A light robot arm has a straight aluminium tube between two rotary joints. At each end, this part turns from the joint's axis into the line of the tube. Ten are needed a year.

- It starts on the joint's axis, in a stainless flange whose socket is bored to suit. Heights count from the socket's floor.
- The arm tube is 22 mm outside. Its centreline is square to the joint's axis, 32 mm above the socket floor, and it begins 48 mm from the axis.
- An M4 screw crosses the tube 81 mm from the axis, in the plane in which the arm swings.
- The tube and this part must overlap by at least 35 mm.
- The joint can apply 37 N m at its peak.
- Nothing may stand more than 55 mm above the socket floor.
- It is used indoors and wiped with disinfectant.

The joint's torque twists the first leg and bends the second, and a round tube is good at both. A standard 25.4 × 1.6 mm tube has a 22.2 mm bore, which takes the 22 mm arm tube with 0.2 mm of play for adhesive. Stock tube can't be trusted to keep that play: a wall 10% over size narrows the bore by 0.32 mm, and welded tube has a bead inside. So the long leg is reamed to 22.2 mm, 42 mm deep, after bending. I choose 304 stainless because it welds directly to the flange.

One 90° bend of 30 mm centreline radius gives the 32 mm height, and the top stays under 45 mm. That radius is only 1.2 times the diameter, so the tube is bent on a mandrel to keep it round. The long leg ends 88 mm from the joint's axis, for 40 mm of overlap.

The weakest place is the 4.5 mm cross hole, which cuts the most stressed sides. Even with the full 37 N m there and no help from the inner tube, it sees 37,000 / 509 mm³ = 73 MPa, about a third of yield.

The model, in OpenSCAD:

```openscad
// Gooseneck.

$fn = 192;

CLEAR_4 = 4.5;
NECK_D = 25.4;
NECK_WALL = 1.6;
NECK_BEND = 30;
NECK_LEAD = 2;
NECK_RUN = 58;
COLLAR_AT = NECK_BEND + NECK_RUN - 7;
eps = 0.01;

// A flat-bottomed hole, down from the origin.
module drilled(d, depth) {
    translate([0, 0, -depth])
        cylinder(d = d, h = depth);
}

// The cross-section of a round tube.
module ring(d, wall) {
    difference() {
        circle(d = d);
        circle(d = d - 2 * wall);
    }
}

// A tube that rises by lead, bends towards +x and runs on level.
module gooseneck(d, wall, lead, bend, run) {
    linear_extrude(lead + eps)
        ring(d, wall);

    translate([bend, 0, lead])
        rotate([90, 0, 0])
            rotate([0, 0, 90])
                rotate_extrude(angle = 90)
                    translate([bend, 0])
                        ring(d, wall);

    translate([bend - eps, 0, lead + bend])
        rotate([0, 90, 0])
            linear_extrude(run + eps)
                ring(d, wall);
}

top = NECK_LEAD + NECK_BEND;

difference() {
    gooseneck(NECK_D, NECK_WALL, NECK_LEAD, NECK_BEND, NECK_RUN);
    translate([COLLAR_AT, NECK_D, top])
        rotate([-90, 0, 0])
            drilled(CLEAR_4, 2 * NECK_D);
}
```
